We need the body of a small indoor two-wheel robot, 3,000 a year. Datum: the middle of the wheel axle, 32.5 mm above the floor.

- Two gear motors, 70 x 22.5 x 18.8 mm, lie forward of their 5.4 mm shafts, outer faces 87 mm apart. On each outer face: M3 through holes 20.5 mm ahead, 8.75 mm above and below; a 4 mm peg 11 mm ahead, 1.8 mm high; a hook 31.5 mm ahead, 1.3 mm high.
- The wheel bosses' inner faces are 91 mm apart.
- A caster seats 15 mm below the axle, 76.5 mm ahead, on two M2.5 screws 40 mm apart crosswise, driven from below.
- On top: an Arduino Uno (M3) and a micro servo, screws 28 mm apart.
- Front and rear: modules on an 8 mm grid, M4.

Payload is 0.3 kg; each motor stalls at 0.08 N m. Our brake bends no tighter than 1.5 mm inside.

The motors want two parallel walls and the boards a flat top, so one folded tray does both. I cut it from 1.5 mm 5052-H32, fold six bends at 1.5 mm inside radius and anodise it. The walls' outer faces are 90 mm apart, which leaves each wheel boss 0.5 mm.

The walls are 33 mm deep and open below, so a spanner reaches the motor nuts. Their holes clear the shaft (8 mm), the peg (4.5 mm) and the hook. The front flange is tapped M2.5: 3.3 turns in the sheet, so the caster needs no nuts.

The walls run on into ears for modules. Each front ear is 24 mm across, with eight 4.2 mm holes on a 16 mm circle round an 8 mm bore; that leaves 1.9 mm of metal everywhere. The rear ears slant by 25°, so I offset their two rows of holes square to the slant: 8 mm straight up and down would put the rows 14.5 mm apart across it, not 16, and a module with four screws would not fit. The upper row sits one hole farther back than the lower, which puts all six holes on the square grid, with two pairs face to face for such a module. At least 1.5 mm of metal, one thickness, stays round them.

The outermost deck holes sit at least 5.8 mm inside the outer faces, so an M3 head lies flat beside the bend. Near some of the openings, a slit relieves the bend. The corners stay open for folding.

The model, in CadQuery:

```python
"""Frame.

x runs from the front wall's outer face to the rear, and z = 0 is the top of the deck.
The brief's datum, the middle of the wheel axle, lies at x = 86.5, y = 0, z = -18.
"""

import math
import cadquery as cq

BOTH = (-1, 1)
SHEET = 1.5
BEND_R = 1.5  # one thickness, for the brake
BEND_OUT = BEND_R + SHEET
FRAME_L, FRAME_W, WALL_H = 114, 90, 33
CORNER_RELIEF = 1  # radius at the deck's four corners
END_WALL_W = FRAME_W - 2 * SHEET - 1
SLIT_ANGLE = 50  # how much of a bend a relief slit takes out
FRONT_FLANGE_L, FRONT_FLANGE_R = 15.5, 5
REAR_FLANGE_L, REAR_FLANGE_W, REAR_FLANGE_R = 16, 48, 6
GRID, GRID_HOLE = 8, 4.2  # Makeblock grid for add-on modules, passing M4
SLOT_W = 3.5
CENTRE_HOLE_X, CENTRE_HOLE_D = 56, 12.5
CORNER_HOLE_X, CORNER_HOLE_Y, CORNER_HOLE_D = 14.5, 35.3, 10.5
SERVO_X, SERVO_L, SERVO_W = 28.6, 24.3, 12.5  # SG90 micro servo
SERVO_SCREWS, SERVO_NOTCH = 28, 3.2
SERVO_BULGE, SERVO_BULGE_D = (23.3, -4.8), 7
SMALL_HOLE, CABLE_HOLE = 3.2, 6  # the small holes pass M3 screws and standoffs (ISO 273, fine)
M3_HEAD_D = 5.6  # ISO 7045
REAR_ROW_X, SIDE_ROW_Y = FRAME_L - BEND_OUT - M3_HEAD_D / 2, FRAME_W / 2 - BEND_OUT - M3_HEAD_D / 2
FRONT_ROW_X = 6.3
UNO_X, UNO_Y = REAR_ROW_X, -19.8  # the Arduino Uno's hole beside its supply jack
UNO_HOLES = [(UNO_X - back, UNO_Y + across) for back, across in ((0, 0), (48.3, 1.3), (5.1, 52.1), (33, 52.1))]
MODULE_HOLES = [*[(x, SIDE_ROW_Y) for x in (REAR_ROW_X, 61.8, 33.6)], (54.7, 24.7), (43, -26), (87, 18.4), (87, -4.8), (31.6, 18.2),
                (17.4, 18.7), (17.4, -18.7), (13.5, 12.4), (13.5, -12.4), *[(FRONT_ROW_X, y) for y in (-5, 0, 5)]]
CABLE_HOLES = [(95, 18.4), (107, -12), (23.6, 18), (95, -5.8)]
DECK_HOLES = [(CENTRE_HOLE_X, 0, CENTRE_HOLE_D), *[(CORNER_HOLE_X, s * CORNER_HOLE_Y, CORNER_HOLE_D) for s in BOTH],
              *[(x, y, SMALL_HOLE) for x, y in UNO_HOLES + MODULE_HOLES], *[(x, y, CABLE_HOLE) for x, y in CABLE_HOLES]]
FRONT_SLOT_Y = 23.7
LONG_SLOTS = [*[(29.6, s * 30.4, 13) for s in BOTH], (86.4, 0, 23.4), (86.4, -16.9, 23.4), (78.8, 17.5, 8.4), (54.7, 18.9, 11.2)]
CROSS_SLOTS = [*[(FRONT_ROW_X, s * FRONT_SLOT_Y, 18.2) for s in BOTH], (54.6, -24.4, 23.4)]
ARROW_X, ARROW_Y, ARROW_L, ARROW_W, ARROW_HEAD = 85, 33.4, 14, 2.3, 4.2
WALL_FRONT_X, WALL_REAR_X = 2, 112.5
EAR_X, EAR_R, EAR_BORE = -15.3, 12, 8
TAIL_X, TAIL_Z, TAIL_ANGLE = 124.3, -14.5, 25  # midway between the first holes of the rear ear's two rows
TAIL_END, TAIL_HALF, TAIL_R, TAIL_SLOT_W = 142.7, 13, 3, 3.2
CRANK_SLOT, CRANK_SLOT_W = [(14.5, -19.5), (14.5, -11.8), (26.5, -11.8)], 4
HOOK_WINDOW_L, HOOK_WINDOW_W = 8.5, 5.5
PEG_HOLE, SHAFT_HOLE = 4.5, 8
FACE_Z, SMILE_L, SMILE_SAG, SMILE_W = -17.5, 14.5, 2, 2  # the front wall's middle row
FACE_HOLES = [(s * k * GRID, FACE_Z + row * GRID) for s in BOTH for k, row in ((1, 1), (3, 1), (3, -1))]
REAR_HOLE_X = 105
AXLE_X, AXLE_DROP = 86.5, 18
MOUNT_X, MOUNT_PITCH, MOUNT_HOLE = -20.5, 17.5, 3.2
PEG_X = -11
HOOK_X = -31.5
CASTER_X = 10
CASTER_PITCH = 40
CASTER_THREAD = 2.5
CASTER_TAPPED = [(CASTER_X, s * CASTER_PITCH / 2) for s in BOTH]
DECK_HALF_W = FRAME_W / 2 - BEND_OUT
SIDE_BEND_L = FRAME_L - 2 * (BEND_OUT + CORNER_RELIEF)
END_BEND_L = 2 * (DECK_HALF_W - CORNER_RELIEF)
BENDS = {
    "front flange": ((BEND_OUT, 0, BEND_OUT - WALL_H), (-1, 0, 0), -1, END_WALL_W),
    "rear flange": ((FRAME_L - BEND_OUT, 0, BEND_OUT - WALL_H), (1, 0, 0), -1, REAR_FLANGE_W),
    "front": ((BEND_OUT, 0, -BEND_OUT), (-1, 0, 0), 1, END_BEND_L),
    "rear": ((FRAME_L - BEND_OUT, 0, -BEND_OUT), (1, 0, 0), 1, END_BEND_L),
    "left": ((FRAME_L / 2, -DECK_HALF_W, -BEND_OUT), (0, -1, 0), 1, SIDE_BEND_L),
    "right": ((FRAME_L / 2, DECK_HALF_W, -BEND_OUT), (0, 1, 0), 1, SIDE_BEND_L),
}
SLITS = [*[("front", s * FRONT_SLOT_Y, 16) for s in BOTH], ("front", 0, 13.4), ("rear", -26.3, 9.6), ("rear", 36.7, 4.6), ("right", -4.5, 21.5)]


def make_deck():
    deck = (
        cq.Workplane("XY")
        .moveTo(FRAME_L / 2, 0)
        .rect(FRAME_L - 2 * BEND_OUT, 2 * DECK_HALF_W)
        .extrude(-SHEET)
        .pushPoints([(x, s * DECK_HALF_W) for x in (BEND_OUT, FRAME_L - BEND_OUT) for s in BOTH])
        .circle(CORNER_RELIEF)
        .cutBlind(-SHEET)
    )
    for x, y, d in (*DECK_HOLES, (*SERVO_BULGE, SERVO_BULGE_D)):
        deck = deck.moveTo(x, y).circle(d / 2).cutBlind(-SHEET)
    for slots, angle in ((LONG_SLOTS, 0), (CROSS_SLOTS, 90)):
        for x, y, length in slots:
            deck = deck.moveTo(x, y).slot2D(length, SLOT_W, angle).cutBlind(-SHEET)
    deck = deck.moveTo(SERVO_X, 0).rect(SERVO_L, SERVO_W).cutBlind(-SHEET)
    deck = deck.moveTo(SERVO_X, 0).slot2D(SERVO_SCREWS + SERVO_NOTCH, SERVO_NOTCH).cutBlind(-SHEET)
    arrow = [(0, 0), (ARROW_HEAD, -ARROW_HEAD / 2), (ARROW_HEAD, -ARROW_W / 2), (ARROW_L, -ARROW_W / 2), (ARROW_L, ARROW_W / 2),
             (ARROW_HEAD, ARROW_W / 2), (ARROW_HEAD, ARROW_HEAD / 2)]
    for s in BOTH:
        deck = deck.polyline([(ARROW_X + x, s * ARROW_Y + y) for x, y in arrow]).close().cutBlind(-SHEET)
    return deck


def make_side_wall():
    """In x and z, with the round ear in front and the slanted ear behind."""
    slope = math.tan(math.radians(TAIL_ANGLE))
    step = GRID * math.cos(math.radians(TAIL_ANGLE))
    # One GRID square to the slant: so far forward in x, and so far above the middle line there
    lean, rise = GRID * math.sin(math.radians(TAIL_ANGLE)), GRID / math.cos(math.radians(TAIL_ANGLE))
    ear_z = EAR_R - WALL_H

    def tail(x, above):
        return x, TAIL_Z + (x - TAIL_X) * slope + above

    knee = TAIL_X + (TAIL_HALF - WALL_H - TAIL_Z) / slope
    wall = (
        cq.Workplane("XZ", origin=(0, FRAME_W / 2, 0))
        .polyline([(EAR_X, -WALL_H), (knee, -WALL_H), tail(TAIL_END, -TAIL_HALF), tail(TAIL_END, TAIL_HALF), tail(WALL_REAR_X, TAIL_HALF),
                   (WALL_REAR_X, -BEND_OUT), (WALL_FRONT_X, -BEND_OUT), (WALL_FRONT_X, ear_z + EAR_R), (EAR_X, ear_z + EAR_R)])
        .threePointArc((EAR_X - EAR_R, ear_z), (EAR_X, -WALL_H))
        .close()
        .extrude(SHEET)
        .edges("|Y")
        .edges(">X")
        .fillet(TAIL_R)
    )

    ear_angles = [math.radians(45 * k) for k in range(8)]
    wall = (
        wall.moveTo(EAR_X, ear_z)
        .circle(EAR_BORE / 2)
        .pushPoints([(EAR_X + GRID * math.cos(a), ear_z + GRID * math.sin(a)) for a in ear_angles])
        .circle(GRID_HOLE / 2)
        .cutBlind(SHEET)
    )
    # The upper row sits one hole farther back than the lower, so all six lie on the slanted grid
    wall = (
        wall.pushPoints([tail(TAIL_X + (k + s / 2) * step - s * lean, s * rise) for k in range(3) for s in BOTH])
        .circle(GRID_HOLE / 2)
        .cutBlind(SHEET)
        .moveTo(*tail(TAIL_X + step, 0))
        .slot2D(2 * GRID + TAIL_SLOT_W, TAIL_SLOT_W, TAIL_ANGLE)
        .cutBlind(SHEET)
    )

    (crank_x, crank_foot), (_, crank_z), (crank_end, _) = CRANK_SLOT
    half = CRANK_SLOT_W / 2
    turn = half + 0.5
    wall = (
        wall.moveTo(crank_x - half, crank_foot)
        .lineTo(crank_x - half, crank_z - turn)
        .tangentArcPoint((crank_x + turn, crank_z + half), relative=False)
        .lineTo(crank_end, crank_z + half)
        .tangentArcPoint((crank_end, crank_z - half), relative=False)
        .lineTo(crank_x + turn, crank_z - half)
        .tangentArcPoint((crank_x + half, crank_z - turn), relative=False)
        .lineTo(crank_x + half, crank_foot)
        .tangentArcPoint((crank_x - half, crank_foot), relative=False)
        .close()
        .cutBlind(SHEET)
    )
    # TT gear motor: two screws, the strap's hook, the peg and the shaft
    return (
        wall.pushPoints([(AXLE_X + MOUNT_X, s * MOUNT_PITCH / 2 - AXLE_DROP) for s in BOTH])
        .circle(MOUNT_HOLE / 2)
        .cutBlind(SHEET)
        .moveTo(AXLE_X + HOOK_X, -AXLE_DROP)
        .slot2D(HOOK_WINDOW_L, HOOK_WINDOW_W)
        .cutBlind(SHEET)
        .moveTo(AXLE_X + PEG_X, -AXLE_DROP)
        .circle(PEG_HOLE / 2)
        .cutBlind(SHEET)
        .moveTo(AXLE_X, -AXLE_DROP)
        .circle(SHAFT_HOLE / 2)
        .cutBlind(SHEET)
    )


def make_front_wall():
    """In y and z."""
    smile_r = (SMILE_L**2 / 4 + SMILE_SAG**2) / (2 * SMILE_SAG)
    outer, inner = smile_r + SMILE_W / 2, smile_r - SMILE_W / 2
    wall = (
        cq.Workplane("YZ")
        .moveTo(0, -WALL_H / 2)
        .rect(END_WALL_W, WALL_H - 2 * BEND_OUT)
        .extrude(SHEET)
        .pushPoints(FACE_HOLES)
        .circle(GRID_HOLE / 2)
        .cutBlind(SHEET)
    )
    for s in BOTH:
        y = s * 2 * GRID

        def corner(side, r):
            return y + side * SMILE_L / 2 * r / smile_r, FACE_Z + (smile_r - SMILE_SAG) * (1 - r / smile_r)

        wall = (
            wall.moveTo(*corner(-1, outer))
            .threePointArc((y, FACE_Z - SMILE_SAG - SMILE_W / 2), corner(1, outer))
            .tangentArcPoint(corner(1, inner), relative=False)
            .threePointArc((y, FACE_Z - SMILE_SAG + SMILE_W / 2), corner(-1, inner))
            .tangentArcPoint(corner(-1, outer), relative=False)
            .close()
            .cutBlind(SHEET)
        )
    return wall


def make_rear_wall():
    """In y and z: it narrows to its flange."""
    top, foot = -BEND_OUT, BEND_OUT - WALL_H
    return (
        cq.Workplane("YZ", origin=(FRAME_L, 0, 0))
        .polyline([(-REAR_FLANGE_W / 2, foot), (REAR_FLANGE_W / 2, foot), (END_BEND_L / 2, top), (-END_BEND_L / 2, top)])
        .close()
        .extrude(-SHEET)
    )


def make_front_flange():
    return (
        cq.Workplane("XY", origin=(0, 0, -WALL_H))
        .moveTo((BEND_OUT + FRONT_FLANGE_L) / 2, 0)
        .rect(FRONT_FLANGE_L - BEND_OUT, END_WALL_W)
        .extrude(SHEET)
        .edges("|Z")
        .edges(">X")
        .fillet(FRONT_FLANGE_R)
        .pushPoints([(CASTER_X, s * k * GRID) for s in BOTH for k in (1, 4)])
        .circle(GRID_HOLE / 2)
        .cutBlind(SHEET)
        .pushPoints(CASTER_TAPPED)
        .circle(CASTER_THREAD / 2)
        .cutBlind(SHEET)
    )


def make_rear_flange():
    return (
        cq.Workplane("XY", origin=(0, 0, -WALL_H))
        .moveTo(FRAME_L - (BEND_OUT + REAR_FLANGE_L) / 2, 0)
        .rect(REAR_FLANGE_L - BEND_OUT, REAR_FLANGE_W)
        .extrude(SHEET)
        .edges("|Z")
        .edges("<X")
        .fillet(REAR_FLANGE_R)
        .pushPoints([(REAR_HOLE_X, s * GRID) for s in BOTH])
        .circle(GRID_HOLE / 2)
        .cutBlind(SHEET)
    )


def make_bend(name, length, angle=90, along=0):
    """A length of a bend, or of so many degrees of its middle."""
    middle, out, up, _ = BENDS[name]
    origin = cq.Vector(*middle) + cq.Vector(abs(out[1]), abs(out[0]), 0) * along
    normal = cq.Vector(*out).cross(cq.Vector(0, 0, up))

    def at(r, degrees):
        return r * math.cos(math.radians(degrees)), r * math.sin(math.radians(degrees))

    start, end = 45 - angle / 2, 45 + angle / 2
    return (
        cq.Workplane(cq.Plane(origin, cq.Vector(*out), normal))
        .moveTo(*at(BEND_R, start))
        .threePointArc(at(BEND_R, 45), at(BEND_R, end))
        .lineTo(*at(BEND_OUT, end))
        .threePointArc(at(BEND_OUT, 45), at(BEND_OUT, start))
        .close()
        .extrude(length / 2, both=True)
    )


frame = make_deck()
for name, (*_, length) in BENDS.items():
    frame = frame.union(make_bend(name, length))
side_wall = make_side_wall()
frame = frame.union(side_wall).union(side_wall.translate((0, SHEET - FRAME_W, 0)))
frame = frame.union(make_front_wall()).union(make_rear_wall())
frame = frame.union(make_front_flange()).union(make_rear_flange())
for name, along, length in SLITS:
    frame = frame.cut(make_bend(name, length, SLIT_ANGLE, along))

result = frame
```
